Please design the lid over the electronics of a robot's two largest joints, 2000 a year in all.

Datum: the joint's axis, where it crosses the plane of the housing's rim. The rim is 151 mm across, seen along the axis, with a 4.5 mm wall, and slopes 19°, high toward 0°. A foam gasket, 3 mm thick, lies on it and should be squeezed to 2 mm. Six posts with M3 threads end 27 mm above the datum, on radius 65, at 30° and every 60°. Wires arch up to 29 mm above the datum near the middle.

People lean on the arm and bump into it, so nothing sharp may stand out, screw heads included. Dust and splashes must stay outside (IP54). It comes off for service.

Polypropylene takes knocks without cracking, and 2000 a year justify an injection mould. The wall is 3 mm, and the skirt has 3° of draft so that the cap leaves the tool.

The crown stands about 37 mm above the datum. Its inside is then at 34 mm, 5 mm above the wires. A domed top and a 7 mm edge radius leave no corner to hit, and the edges of the notches and the bead are rounded too.

Six notches, 7 mm wide, sink the screw heads into the edge. Their floors are 3 mm thick and rest on the posts, so the posts, not the foam, set how far the cap goes down.

The rim has a rebate 1.6 mm deep. With a 0.4 mm gap to the housing, that squeezes the gasket to 2 mm. A bead 4 mm high around the outside stiffens the edge where the rebate thins it. It stands out from the skirt by 1 mm on the rim's low side and 3.7 mm on the high side, where people can hit it. Plain edges would be sharp there and round the notches, so the bead's upper edge is rounded by 1 mm, and its lower edge and the notches' outer edges by 0.4 mm.

CAD program (CadQuery, mm):

```python
"""Large cap. The origin is on the joint's axis in the plane of the cap's own rim, 0.42 mm above the brief's datum; z points to the crown."""

import math
import cadquery as cq

EDGE_BREAK = 0.4  # on edges that a hand meets
CLEARANCE = 3.4
RIM_SLOPE = 19
CAP_DRAFT, CAP_CROWN, CAP_GAP = 3, 1.5, 0.4
BEAD_OUT, BEAD_HEIGHT, BEAD_ROUND = 1.5, 4, 1
NOTCH = 7
GASKET_SQUEEZED = 2
WINDING_ROOM = 1.5
SHIM_GAP = 1

# A joint lies along z, from its output face at 0 to its cap
r, top, rim, cap_edge, cap_wall = 75.5, 177, 140, 7, 3
post_r, post_n, post_turn, post = 65, 6, 30, 53
seat, plate, stack, end_turn, bearing_width = 54, 4, 34, 5, 6

winding_z = seat + plate + WINDING_ROOM
stack_z = winding_z + end_turn
stack_top = stack_z + stack
cup_top = stack_top + end_turn + WINDING_ROOM
deck = cup_top + bearing_width + SHIM_GAP + 2
post_top = deck + post

stretch = 1 / math.cos(math.radians(RIM_SLOPE))
cap_base = rim + CAP_GAP * stretch  # height of the cap's rim on the joint's axis
notch_floor = post_top - cap_base + cap_wall


def rim_plane(z):
    c, s = math.cos(math.radians(RIM_SLOPE)), math.sin(math.radians(RIM_SLOPE))
    return cq.Plane(origin=(0, 0, z), xDir=(c, 0, s), normal=(-s, 0, c))


def above_rim(offset=0):
    """A block that stands on the rim's plane, larger than the cap."""
    return (
        cq.Workplane(rim_plane(0))
        .workplane(offset=offset)
        .box(4 * r, 4 * r, 2 * r, centered=(True, True, False))
    )


def cap_dome(inset=0):
    """The cap's crown and skirt with the screw notches, before its rim is cut; with an inset, the room inside."""
    drop, high = r * math.tan(math.radians(RIM_SLOPE)), top - cap_base - inset

    def skirt(z):
        return r + 0.3 - inset - (z + drop) * math.tan(math.radians(CAP_DRAFT)), z

    edge, low = skirt(high - CAP_CROWN), -drop - 6 - inset
    outline = (
        cq.Workplane("XY")
        .moveTo(0, low)
        .lineTo(0, high)
        .lineTo(edge[0] / 4, high)
        .tangentArcPoint(edge, relative=False)
        .lineTo(*skirt(low))
        .close()
    )
    side = (
        cq.Sketch()
        .face(outline.val())
        .vertices(cq.selectors.NearestToPointSelector((edge[0], edge[1], 0)))
        .fillet(cap_edge - inset)
    )
    dome = cq.Workplane("XZ").placeSketch(side).revolve(360, (0, 0), (0, 1))

    width = NOTCH + 2 * inset
    notches = (
        cq.Workplane("XY", origin=(0, 0, notch_floor - inset))
        .polarArray(post_r + 8, post_turn, 360, post_n)
        .slot2D(16 + width, width)
        .extrude(14, taper=-CAP_DRAFT)
    )
    return dome.cut(notches)


def is_notch_edge(e):
    """Edges where the notches' walls and floors meet the outside."""
    if e.geomType() == "BSPLINE":
        return True
    return e.geomType() == "CIRCLE" and abs(e.Center().z - notch_floor) < 0.001 and e.radius() > post_r


def cap_outside():
    # round the notches where their walls and floors meet the outside
    dome = cap_dome().edges().filter(is_notch_edge).fillet(EDGE_BREAK)

    off_rim = rim_plane(0).zDir
    low_r, high_r = r + BEAD_OUT, r + BEAD_OUT - 0.4
    bead = (
        cq.Workplane(rim_plane(-1))
        .ellipse(low_r * stretch, low_r)
        .copyWorkplane(cq.Workplane(rim_plane(BEAD_HEIGHT)))
        .ellipse(high_r * stretch, high_r)
        .loft()
        .faces(cq.selectors.DirectionMinMaxSelector(off_rim, True))
        .edges()
        .fillet(BEAD_ROUND)
    )
    return (
        bead.union(dome)
        .intersect(above_rim())
        .faces(cq.selectors.DirectionMinMaxSelector(off_rim, False))
        .edges()
        .fillet(EDGE_BREAK)
    )


def cap_room():
    """The cap's inside, with the rebate for the gasket."""
    return (
        cq.Workplane("XY", origin=(0, 0, -r))
        .circle(r + 0.45)
        .extrude(2 * r)
        .cut(above_rim(GASKET_SQUEEZED - CAP_GAP))
        .union(cap_dome(cap_wall))
    )


screw_holes = (
    cq.Workplane("XY", origin=(0, 0, notch_floor + 1))
    .polarArray(post_r, post_turn, 360, post_n)
    .circle(CLEARANCE / 2)
    .extrude(-(cap_wall + 2))
)

result = cap_outside().cut(cap_room()).cut(screw_holes)
```
